The foot of a 2.1 kg walking robot hangs on its ankle servo and must feel the floor. Datum: ankle axis; x sideways, y rearward, z up. The floor is at z = -38.

- Servo discs: faces at x = ±18, 20 across, four M3 threads on a 14 circle, 3 deep.
- The shin swings ±90°. Its outer faces are at x = ±19, and it lies within 15.5 of its centre line. From 44 beyond the ankle axis they are at x = ±22.5, and it lies within 13.
- A base plate with a sole, 5 thick together, floats underneath and lands on the foot at z = -33. Its M3 × 8 screws, in sleeves 4 across and 4 long, are at x = ±15.5, y = -55 and 38. Bosses of 9.6, 1 high, surround them.
- Two lever switches, 19.8 × 6.4 × 10.2, at y = -22 and 21: lever side down at z = -31.2, pins up. They must be replaceable.
- A three-pole cable socket at y = 31.
- Load: 21 N on one foot, more on landing.
- 200 a year.

I shape the foot as a trough with two cheeks, in PLA, printed on its underside. The discs set the cheeks' inner faces at 18 mm, and 4.5 mm of plastic makes the foot 45 mm wide. It is 108 mm long.

At 90° the shin dips to 15.5 mm below the axis and is wider than the gap between the discs. Above z = -17 I therefore thin the cheeks to 3 mm, which leaves 0.5 mm beside the shin. Further out the shin is as wide as the foot, and passes 0.6 mm over the front slope of the cheeks. Round each disc a conical pad comes back to full thickness. Its slope leads the disc in, and a half rim centres it.

The floor is 3 mm thick. Each switch is pressed into a slot from below, 0.08 mm tight, with a widened mouth, until it meets two bars between its pins. The landing force then pushes it against the bars, and it can be pulled out again without glue.

Toe and heel are left thick for the inserts of the four base screws. Shallow recesses round them take the sleeves and the base's bosses, so that the base can land flat.

CAD program (CadQuery, mm):

```python
"""Foot."""

import cadquery as cq

ANKLE_Z = 38
DISC_FACE = 18
DISC_CIRCLE = 14
RIM_D = 23.4
RIM_BORE = 20.2
RIM_H = 1.5
WALL = 2.4
PLATE = 4.5
PLAY = 0.2
LEAD_IN = 0.4
PLATE_OUT = DISC_FACE + PLATE
HUB_R, HUB_HOLE = 12, 5
SEAM_W, SEAM_DEPTH = 0.8, 0.4  # the fine grooves in the toe
INSERT_D = 4
INSERT_HOLE = 6.5
M3_CLEAR, M3_RECESS = 3.4, 6.2
GRIP = 3
TOE = -62
HEEL = 46
FOOT_R = 4
SOLE_T = 3
BASE_T = 2
FOOT_UNDER = SOLE_T + BASE_T - ANKLE_Z
FOOT_SIDE = [(TOE, FOOT_UNDER), (TOE, -27), (TOE + 4, -24.5), (-8, 14), (7, 14), (HEEL, -23), (HEEL, FOOT_UNDER)]
FOOT_POCKET, FOOT_FLOOR, TOE_SEAM_X = (-51, 34), FOOT_UNDER + 3, 11
CHEEK_IN, CHEEK_STEP = 19.5, -17  # above this step the cheeks are thinned for the shin, which swings between them to +-90
SLEEVE_SUNK = 1.2
BASE_BOSS = (9.6, 1)
BASE_HOLES = [(x, y) for x in (-15.5, 15.5) for y in (TOE + 7, HEEL - 8)]
SWITCHES, SWITCH, SWITCH_GRIP = ((-22, -1), (21, 1)), (19.8, 6.4, 10.2), 0.08  # place and the side of the lever's tip
LEVER_OUT = 1.2
PIP_H = 0.6
SWITCH_Z = FOOT_UNDER + PIP_H + LEVER_OUT
SWITCH_PINS = (-8, 0.8, 8)
SWITCH_BAR = (4, 1.6)
SIDES = (1, -1)


def both(half):
    """The whole outline, from its half at +x."""
    return half + [(-x, y) for x, y in reversed(half)]


def span(half, middle=0):
    return middle - half, middle + half


def block(xs, ys, zs):
    return (
        cq.Workplane("XY")
        .box(xs[1] - xs[0], ys[1] - ys[0], zs[1] - zs[0], centered=False)
        .translate((xs[0], ys[0], zs[0]))
    )


def disc_seat(face):
    """The holes of a link that lies on a servo's disc; the middle one reaches the disc's own screw."""
    inner = cq.Workplane("YZ", origin=(face * DISC_FACE, 0, 0))
    outer = cq.Workplane("YZ", origin=(face * (DISC_FACE + GRIP), 0, 0))
    hub = inner.circle(HUB_HOLE / 2).extrude(face * PLATE)
    clear = inner.polarArray(DISC_CIRCLE / 2, 0, 360, 4).circle(M3_CLEAR / 2).extrude(face * PLATE)
    recess = outer.polarArray(DISC_CIRCLE / 2, 0, 360, 4).circle(M3_RECESS / 2).extrude(face * (PLATE - GRIP))
    return hub, clear, recess


def disc_rim(face):
    """Centres a link on a disc. A fork has only the half on which the disc stops."""
    r, bore = RIM_D / 2, RIM_BORE / 2
    return (
        cq.Workplane("YZ", origin=(face * DISC_FACE, 0, 0))
        .moveTo(-r, 0)
        .threePointArc((0, -r), (r, 0))
        .lineTo(bore, 0)
        .threePointArc((0, -bore), (-bore, 0))
        .close()
        .extrude(-face * RIM_H)
    )


foot = (
    cq.Workplane("YZ")
    .polyline(FOOT_SIDE)
    .close()
    .extrude(PLATE_OUT, both=True)
    .faces(">Z")
    .edges("|X")
    .fillet(6)
)
foot = foot.faces("|X").edges().filter(lambda e: e.Center().z > FOOT_UNDER + 6).chamfer(1.2)
outline = (
    cq.Workplane("XY", origin=(0, (TOE + HEEL) / 2, FOOT_UNDER))
    .rect(2 * PLATE_OUT, HEEL - TOE)
    .extrude(2 * ANKLE_Z)
    .edges("|Z")
    .fillet(FOOT_R)
)
foot = foot.intersect(outline)
foot = foot.cut(block(span(DISC_FACE), FOOT_POCKET, (FOOT_FLOOR, ANKLE_Z)))
foot = foot.cut(block(span(CHEEK_IN), (FOOT_POCKET[0], HEEL), (CHEEK_STEP, ANKLE_Z)))

rise = CHEEK_IN - DISC_FACE
for face in SIDES:  # a pad for each disc; its slope leads the disc in
    pad = cq.Solid.makeCone(HUB_R, HUB_R + rise, rise, cq.Vector(face * DISC_FACE, 0, 0), cq.Vector(face, 0, 0))
    foot = foot.union(cq.Workplane(obj=pad))
    for hole in disc_seat(face):
        foot = foot.cut(hole)
    foot = foot.union(disc_rim(face))

toe = FOOT_SIDE[:3]
for s in SIDES:  # seams over the toe
    seam = (
        cq.Workplane("YZ", origin=(s * TOE_SEAM_X, 0, 0))
        .polyline(
            [(y + SEAM_DEPTH, z - SEAM_DEPTH / 2) for y, z in toe]
            + [(TOE, toe[-1][1] + 2), (TOE - 1, FOOT_UNDER - 1)]
        )
        .close()
        .extrude(SEAM_W / 2, both=True)
    )
    foot = foot.cut(seam)

length, width, height = SWITCH
grip, mouth = (width - SWITCH_GRIP) / 2, width / 2 + LEAD_IN
bar_zs = (SWITCH_Z + height, SWITCH_Z + height + SWITCH_BAR[1])
for y, side in SWITCHES:  # each switch is pressed in from below, up to two bars between its pins
    foot = foot.union(block(span(length / 2 + WALL), span(width / 2 + WALL, y), (SWITCH_Z, bar_zs[1])))
    socket = (
        cq.Workplane("YZ", origin=(0, y, SWITCH_Z))
        .polyline(both([(mouth, -height), (mouth, 0), (grip, 2 * LEAD_IN), (grip, 2 * height)]))
        .close()
        .extrude(length / 2 + PLAY, both=True)
    )
    foot = foot.cut(socket)
    for pins in (SWITCH_PINS[:2], SWITCH_PINS[1:]):
        foot = foot.union(block(span(SWITCH_BAR[0] / 2, side * sum(pins) / 2), span(width / 2, y), bar_zs))

under = cq.Workplane("XY", origin=(0, 0, FOOT_UNDER)).pushPoints(BASE_HOLES)
foot = foot.cut(under.circle((BASE_BOSS[0] + 3 * PLAY) / 2).extrude(SLEEVE_SUNK))
foot = foot.cut(under.circle(INSERT_D / 2).extrude(SLEEVE_SUNK + INSERT_HOLE))

result = foot
```
